Six air units of a lifting tool sit together on the side of its column. Positions are (toward the operator, up) in mm from the column's centre line, at the lower column screws.

- Column: 76.2 mm wide; M4 threads at (±22, 0) and (±22, 154).
- Units, two M4 screws each, put in from the front through 4.5 mm floors: main valve (−84, 65), (−48, 65); grip valve (−72, 132), (−24, 132); logic (−20, 32), (20, 84); connector (47, 140), (93, 140); regulator (106, 126), (134, 154); stop valve (158, 18), (158, 42).
- Unit bodies reach from −102 to 176 and up to 160.
- Conduit clips, one M4 screw each: (−27, −20), (106, −20).
- Load: 200 N across the rear edge, if somebody grabs it.
- Ten a year.

The units must come off from the front with the plate in place, so their threads are in the plate itself. At 6 mm thick it gives an M4 × 10 screw, through a unit's 4.5 mm floor, nearly eight turns.

The plate spans 286 by 197 mm and backs every unit body. Its rear edge stands 156 mm beyond the nearer column screws. A 200 N grab makes 31 N m there, and across the two 4.5 mm screw holes the stress is about 28 MPa. That is low for 5052, and aluminium keeps the plate under 1 kg.

The outline and holes are cut flat, then drilled and tapped, with no bends. The two lower corners carry nothing and are cut off at 40 mm; all corners are rounded to 10 mm.

The part in build123d (millimetres):

```python
"""Valve plate.

x runs toward the operator from the column's centre line, y runs up, and z = 0 is the face on the column.
The lower column screws lie at y = 490, so take 490 off y to get the brief's heights.
"""

from build123d import *

SIDES = (-1, 1)
CLEAR = {4: 4.5, 5: 5.5, 6: 6.6, 8: 9, 10: 11, 12: 13.5}
PANEL_T, PANEL_Y, PANEL_Z, PANEL_R, PANEL_CUT = 6, (-108, 178), (455, 652), 10, 40
PANEL_SCREWS = [(s * 22, z) for s in SIDES for z in (490, 644)]
MAIN_VALVE_AT, GRIP_VALVE_AT, LOGIC_AT, CONNECTOR_AT, REGULATOR_AT, STOP_VALVE_AT = (-66, 555), (-48, 622), (0, 548), (70, 630), (120, 630), (158, 520)
UNIT_SCREWS = {MAIN_VALVE_AT: (18, 0), GRIP_VALVE_AT: (24, 0), LOGIC_AT: (-20, -26), CONNECTOR_AT: (23, 0), REGULATOR_AT: (14, 14), STOP_VALVE_AT: (0, 12)}
UNIT_BOLTS = [(y + s * dy, z + s * dz) for (y, z), (dy, dz) in UNIT_SCREWS.items() for s in SIDES]
HEAD_CONDUIT = 16
HANDLE_CONDUIT = 42
CLIP_SCREW = 9
HEAD_CONDUIT_Y, HANDLE_CONDUIT_Y, PANEL_CLIP_Z = -10, 76, 470
PANEL_CLIPS = [(HEAD_CONDUIT_Y - HEAD_CONDUIT / 2 - CLIP_SCREW, PANEL_CLIP_Z), (HANDLE_CONDUIT_Y + HANDLE_CONDUIT / 2 + CLIP_SCREW, PANEL_CLIP_Z)]


def at_height(z, points):
    return Locations(*[(x, y, z) for x, y in points])


with BuildPart() as plate:
    with BuildSketch() as outline:
        with Locations((PANEL_Y[0], PANEL_Z[0])):
            Rectangle(PANEL_Y[1] - PANEL_Y[0], PANEL_Z[1] - PANEL_Z[0], align=Align.MIN)
        chamfer(outline.vertices().group_by(Axis.Y)[0], PANEL_CUT)
        fillet(outline.vertices(), PANEL_R)
    extrude(amount=PANEL_T)
    with at_height(PANEL_T, PANEL_SCREWS):
        Hole(CLEAR[4] / 2)
    with at_height(PANEL_T, UNIT_BOLTS + PANEL_CLIPS):
        Hole(4 / 2)

result = plate.part
```
